Where a cooling tube leaves a resin-cast coil, it needs a connection that can be unscrewed for years without disturbing the casting.

Measured in mm along the tube's axis from the tube's end, positive outwards:

- Square copper tube 8 × 8, passage 6 × 6, held and sealed over its last 8.
- Resin surrounds everything up to +8.
- A push-in hose fitting, G1/4 to ISO 228 with a 7 long thread and an O-ring, screws in from outside and must seat clear of the resin.
- Room: 32 across, and out to +30.
- The fitting's tightening torque must not reach the tube.
- Water at 3 bar, passage nowhere under 6.
- An earth wire is soldered to the outside of one port.
- 120 a year.

Torque is the main concern, so the body is hexagon bar, 22 mm across flats: the resin grips its flats and keeps the twist out of the brazed joint. Brass turns, taps and brazes well, and a flat gives the earth wire a good seat.

The body is 28 mm long, from −8 to +20. Sixteen millimetres of it lie in the resin and 12 mm stand out, so the fitting seats clear.

From outside it is bored 16 mm deep for the G1/4 thread, of which 13 mm is usable against the fitting's 7 mm. At least 4.4 mm of wall remains at the flats. An 8.1 mm square is broached through the rest. It leaves 0.05 mm a side around the tube, a capillary gap for the braze, and its 8.1 mm passage is wider than the tube's.

The part in FreeCAD (millimetres):

```python
"""Water port. z points outwards from the port's outer face, which is at +20 from the tube's end."""

import math

import FreeCAD as App
import Part
from FreeCAD import Vector

PORT_AF = 22
PORT_L = 28
PORT_DEPTH = 16
SOCKET_W = 8.1
G_D = 13.16


def port_body():
    radius = PORT_AF / 2 / math.cos(math.radians(30))
    corners = [
        Vector(
            radius * math.cos(math.radians(60 * i)),
            radius * math.sin(math.radians(60 * i)),
            0,
        )
        for i in range(6)
    ]
    hexagon = Part.Face(Part.makePolygon(corners + [corners[0]]))
    return hexagon.extrude(Vector(0, 0, -PORT_L))


hole = Part.makeCylinder(G_D / 2, PORT_DEPTH, Vector(0, 0, -PORT_DEPTH))
socket = Part.makeBox(
    SOCKET_W, SOCKET_W, PORT_L, Vector(-SOCKET_W / 2, -SOCKET_W / 2, -PORT_L)
)
port = port_body().cut(hole).cut(socket)

result = port.removeSplitter()
Part.show(result)
```
